Each finger of a prosthetic hand hinges on one of these, 1,200 a year. Positions are in mm from the pivot. A 3 mm pin carries the finger, whose ears of 4.8 radius leave 8.2 between them and swing down 90°. Fully bent, the finger's belly reaches 12.7 behind, from 7.8 below downwards. A coupler 1.5 thick turns on a 2 mm pin, 4.2 ahead and 3.2 above. A 5 mm drive rod slides through, 12 below, and its 6 mm shoulder stops against a face 21 behind. On the same face bears the drive's nose, 7.8 wide. Above the nose lies the drive's 10 mm motor, its axis 3 below and its end 21.5 behind. The chassis lies 17 below, with two M2.5 screws from underneath, 19 behind and 5.8 to each side. A cover may take an M2 screw from above on either side, 15.5 behind and 5.8 out, on a seat 1.5 above. Neighbouring fingers leave 18 of width. A hooked load pushes the pivot back with 670 N while the drive's nose pushes forwards with 980 N.

The pivot is a lug 8 mm wide with a 2 mm slit for the coupler, which leaves two cheeks of 3 mm. Under 670 N the 3 mm pin bears on them with 670 / (3 x 6) = 37 MPa, easy for 7075.

The pivot's push tips the block backwards, and the screws must hold its front down. So two feet run back to 27 mm, one on each side of the drive, with 8 mm between them. The nose pushes the other way on the face between the feet and takes part of the moment: (670 x 17 - 980 x 5) / 8 = 810 N for two screws, or 120 MPa in each M2.5.

The rod passes a 5.3 mm hole, too small for its shoulder, so the face around it is the stop. A 3.2 mm fillet eases the inner corner under the lug.

I mill the profile from both sides at 17 mm width, then slit it and drill it in a jig. Each flank also has a shallow 1.5 mm hole.

The model, in build123d:

```python
"""Knuckle."""

from build123d import *

X, Y, Z = Vector(1, 0, 0), Vector(0, 1, 0), Vector(0, 0, 1)
COARSE = {2: 0.4, 2.5: 0.45, 3: 0.5, 4: 0.7}
DOWEL = 0.01


def hole(at, along, d, depth, kind="drill", pitch=None, sink=0, through=False):
    """A hole from its mouth. kind: drill, flat (a counterbore), ream or tap; sink: the countersink's diameter."""
    return dict(at=Vector(at), along=Vector(along), d=d, depth=depth, kind=kind, pitch=pitch or COARSE.get(d), sink=sink, through=through)


def cross(point, width, d):
    """A reamed pin hole along Y through a width."""
    return hole((point[0], width / 2, point[1]), -Y, d, width, "ream", through=True)


def dowel(point, width, d):
    """The same for a pressed dowel, with a lead-in."""
    return cross(point, width, d - DOWEL) | {"sink": d + 0.6}


PIVOT = 3
PIN = 2
LUG = 8
LUG_R = 4.2
ANCHOR = (4.2, 3.2)
LINK_SLOT = 2
KNUCKLE_SLIT = ((-6, 4), (-1.2, -6))
BLOCK_W, BLOCK_NOSE, BLOCK_FRONT, BLOCK_BACK, BLOCK_TOP, SOLE = 17, -6.5, -14.5, -21, 1.5, -17
FOOT_BACK, FOOT_TOP, FOOT_GAP = -27, -6.8, 8  # the knuckle's foot runs back on both sides of the actuator
ROD_NECK = 5
ROD_Z = -12
KNUCKLE_FEET = [(-19, y) for y in (5.8, -5.8)]
COVER_SEATS, FLANK_HOLE = [(-15.5, y) for _, y in KNUCKLE_FEET], Vector(-16.5, 0, -12.5)
KNUCKLE_HOLES = [dowel((0, 0), LUG, PIVOT), dowel(ANCHOR, LUG, PIN), hole((BLOCK_BACK, 0, ROD_Z), X, ROD_NECK + 0.3, BLOCK_FRONT - BLOCK_BACK + 1, through=True),
                 *[hole((*p, SOLE), Z, 2.5, 6, "tap") for p in KNUCKLE_FEET], *[hole((*p, BLOCK_TOP), -Z, 2, 5.5, "tap") for p in COVER_SEATS],
                 *[hole(FLANK_HOLE + side * BLOCK_W / 2, -side, 1.5, 1) for side in (Y, -Y)]]


def axis_at(at, along, x_dir=None):
    """A place whose Z runs along a direction."""
    return Plane(origin=at, x_dir=x_dir, z_dir=along).location


def block(xs, ys, zs):
    """A box between limits; a single number is a width about the middle."""
    spans = [sorted(s) if isinstance(s, tuple) else (-s / 2, s / 2) for s in (xs, ys, zs)]
    return Solid.make_box(*(b - a for a, b in spans), Plane(tuple(a for a, _ in spans)))


def profile(points=(), circles=(), plane=Plane.XZ):
    """A sketch of a polygon and circles ((x, y), radius)."""
    with BuildSketch(plane) as sketch:
        if points:
            area = sum(a[0] * b[1] - a[1] * b[0] for a, b in zip(points, [*points[1:], points[0]]))
            Polygon(*(points if area > 0 else points[::-1]), align=None)
        for centre, radius in circles:
            with Locations(centre):
                Circle(radius)
    return sketch.sketch


def pilot(h):
    """Diameter and depth of the drill that a hole starts with."""
    under, deeper = {"tap": (h["pitch"], 2 * (h["pitch"] or 0)), "ream": (0.2, 0.6)}.get(h["kind"], (0, 0))
    return round((h["d"] - under) * 20) / 20, h["depth"] + (0 if h["through"] else deeper)


def drilled(holes, stock=0):
    """The room that holes take, with countersinks and drill points; stock is left for the reamer."""
    rooms = []
    for h in holes:
        r, (drill, reach) = (h["d"] - stock) / 2, pilot(h)
        points = [(0, 0), *([(h["sink"] / 2, 0), (r, h["sink"] / 2 - r)] if h["sink"] else [(r, 0)]), (r, h["depth"])]
        if reach > h["depth"]:
            points += [(drill / 2, h["depth"]), (drill / 2, reach)]
        points.append((0, reach + (0 if h["through"] or h["kind"] == "flat" else 0.3 * drill)))
        rooms.append(axis_at(h["at"], h["along"]) * Solid.revolve(profile(points).face(), 360, Axis.Z))
    return rooms


side = [(FOOT_BACK, SOLE), (BLOCK_FRONT, SOLE), (BLOCK_FRONT, -6.5), (BLOCK_NOSE, -6.5), (BLOCK_NOSE, BLOCK_TOP), (BLOCK_BACK, BLOCK_TOP), (BLOCK_BACK, FOOT_TOP), (FOOT_BACK, FOOT_TOP)]
with BuildPart() as knuckle:
    extrude(profile(side), BLOCK_W / 2, both=True)
    for (x, z), radius in ((side[2], 3.2), (side[6], 1.6)):
        fillet(knuckle.edges().filter_by(Axis.Y).sort_by_distance((x, 0, z))[0], radius)
    add(block((FOOT_BACK, BLOCK_BACK), FOOT_GAP, (SOLE, 0)), mode=Mode.SUBTRACT)
    extrude(profile([(BLOCK_NOSE, -6.5), (1.2, -4), (3.4, -2.3), (6.1, 1.9), (3.5, 5.4), (-1.3, 3.9), (BLOCK_NOSE, BLOCK_TOP)], [((0, 0), LUG_R), (ANCHOR, 2.4)]), LUG / 2, both=True)
    extrude(profile([*KNUCKLE_SLIT, (10, -6), (10, 9), (-6, 9)]), LINK_SLOT / 2, both=True, mode=Mode.SUBTRACT)
    add(drilled(KNUCKLE_HOLES), mode=Mode.SUBTRACT)

result = knuckle.part
```
